A tugger AGV's two drive wheels turn freely on one fixed axle. Measured from its middle, it is clamped at each side in a block with a bore for 25.4 mm shafting, from 68 to 80 mm. Two 6204 bearings (20 × 47 × 14 mm) sit side by side from 124 to 152 mm, and their inner rings must not move along the axle. The 150 mm wheel's centre is at 140 mm. At the tyre each wheel brings up to 460 N upward, 275 N sideways and 187 N of drive pull, and its chain pulls horizontally with 350 N at 102 mm. The axle has to slide in from one side through both blocks. Production is 200 a year.

Since the blocks take stock shafting, I start from 25.4 mm C45 bar and leave its middle untouched. Only the ends are turned and ground, to 19.99 mm for the bearings. The step at 124 mm stops the inner rings, and a circlip in a 1.3 mm groove at 152 mm holds them from outside. The axle ends at 157 mm, 314 mm in all, with the last edges bevelled so the bearings start easily.

No diameter exceeds the bar, so it slides through both blocks. The step is the place to check: 460 × 16 + 275 × 75 = 28 N m vertically and 350 × 22 + 187 × 16 = 11 N m horizontally make 30 N m. Over 785 mm³ that is 38 MPa, low for C45. Blackening protects it without building up on the seats.

The model, in OpenSCAD:

```openscad
// Axle.

$fn = 96;

eps = 0.01;

SEAT_PLAY = 0.01;
AXLE_D = 25.4;
BEARING_X = 124;
WHEEL_BEARING = [20, 47, 14];  // two 6204 in each hub
CLIP_X = BEARING_X + 2 * WHEEL_BEARING[2];
AXLE_SEAT = WHEEL_BEARING[0] - SEAT_PLAY;
AXLE_END = [
    [19, CLIP_X + 5],
    [AXLE_SEAT, CLIP_X + 4.5],
    [AXLE_SEAT, BEARING_X],
    [24.4, BEARING_X],
    [AXLE_D, BEARING_X - 0.5]
];
AXLE_GROOVE = [19, CLIP_X, 1.3];  // DIN 471

// (diameter, z) corners, ready to revolve about Z.
module half_section(profile) {
    polygon([for (c = profile) [c[0] / 2, c[1]]]);
}

module solid_section(profile) {
    half_section(concat(
        [[0, profile[0][1]]],
        profile,
        [[0, profile[len(profile) - 1][1]]]
    ));
}

module groove(d, z, width) {
    translate([0, 0, z])
        difference() {
            cylinder(r = d, h = width);
            translate([0, 0, -eps])
                cylinder(d = d, h = width + 2 * eps);
        }
}

difference() {
    rotate_extrude()
        solid_section(concat(
            [for (c = AXLE_END) [c[0], -c[1]]],
            [for (i = [len(AXLE_END) - 1 : -1 : 0]) AXLE_END[i]]
        ));

    groove(AXLE_GROOVE[0], AXLE_GROOVE[1], AXLE_GROOVE[2]);
    groove(AXLE_GROOVE[0], -AXLE_GROOVE[1] - AXLE_GROOVE[2], AXLE_GROOVE[2]);
}
```
